Metal feet slide on a polished table. We need a grip layer for the underside of a 1.9 kg walking robot's feet, two per robot, 200 a year.

The underside is flat, 58 mm wide. From the centre of its screws it runs 70 mm to the toe and 48 mm to the heel. Corner radii are 12 mm at the toe and 8 mm at the heel. Between 54 mm ahead and 38 mm behind, the long sides turn up by 60° round an outer radius of 3 mm. Two 13 mm holes go through it, 12.7 mm either side of the middle and 56 mm forward. Four flush screw heads, 4.5 mm across, sit 16.6 mm to each side and 8.3 mm ahead and behind. They must stay reachable with a hex key.

The robot balances on one foot, so the layer mustn't let it rock. Landings reach 40 N, sometimes on an edge. At each step the foot pushes off its inner edge, tilted by up to 34°.

Grip wants rubber, and balance wants as little of it as possible, because a thick soft layer would let the foot tilt before the ankle can correct it. So the sole is rubber sheet only 0.5 mm thick, glued over nearly the whole foot. The robot's weight spreads over about 6,200 mm², some 0.003 MPa, which hardly compresses it.

The outline follows the flat of the foot 1 mm inside its edge, giving 56 x 116 mm without the side flaps. The margin keeps the rubber's edge from catching and peeling, and allows for a slightly crooked gluing. The two toe openings grow to 15 mm for the same reason.

At the long sides 56 mm would be too narrow. Beyond about 19° of tilt the bare bend would meet the table before the rubber did, and at 34° it would stand 0.7 mm proud, so the foot would push off on metal. Two flaps therefore widen the sole to 66 mm between 53 mm ahead and 37 mm behind the screws' centre, and are glued round both bends. At 34° the foot stands on a line 1.8 mm round the bend, and the rubber reaches 4 mm.

Four 5.5 mm holes leave the screw heads open, so the foot can be taken off its ankle without tearing the sole away. The shape is flat and symmetrical. A laser cuts it straight from sheet without a die, and one part fits either foot.

CAD program (build123d, mm):

```python
"""Sole."""

from build123d import *

GRID = 8.3  # the screws sit one step ahead and behind, and two to each side
CORNER_HOLES = [(x * 2 * GRID, y * GRID) for x in (1, -1) for y in (1, -1)]  # the foot's four screws
FOOT_W, TOE, HEEL, TOE_R, HEEL_R = 58, 70, 48, 12, 8
TOE_HOLE, TOE_HOLE_X, TOE_HOLE_Y = 13, 12.7, -56
RIM_FROM, RIM_TO = -54, 38  # between these the foot's long sides turn up
SOLE_T, SOLE_HOLE, FLAP = 0.5, 5.5, 5


def sole_outline(inset):
    with BuildSketch(mode=Mode.PRIVATE) as outline:
        with Locations((0, (HEEL - TOE) / 2)):
            Rectangle(FOOT_W - 2 * inset, TOE + HEEL - 2 * inset)
        fillet(outline.vertices().group_by(Axis.Y)[0], TOE_R - inset)
        fillet(outline.vertices().group_by(Axis.Y)[-1], HEEL_R - inset)
        with Locations((TOE_HOLE_X, TOE_HOLE_Y), (-TOE_HOLE_X, TOE_HOLE_Y)):
            Circle(TOE_HOLE / 2 + inset, mode=Mode.SUBTRACT)
    return outline.sketch


with BuildPart() as sole:
    extrude(sole_outline(1), SOLE_T)
    with BuildSketch():  # flaps, flat as cut, to be glued round the foot's bends; round corners don't peel
        with Locations(*[(s * (FOOT_W / 2 - 1), (RIM_FROM + RIM_TO) / 2) for s in (1, -1)]):
            RectangleRounded(2 * FLAP, RIM_TO - RIM_FROM - 2, 2)
    extrude(amount=SOLE_T)
    with Locations(*CORNER_HOLES):
        Hole(SOLE_HOLE / 2)  # the key reaches the foot's screws

result = sole.part
```
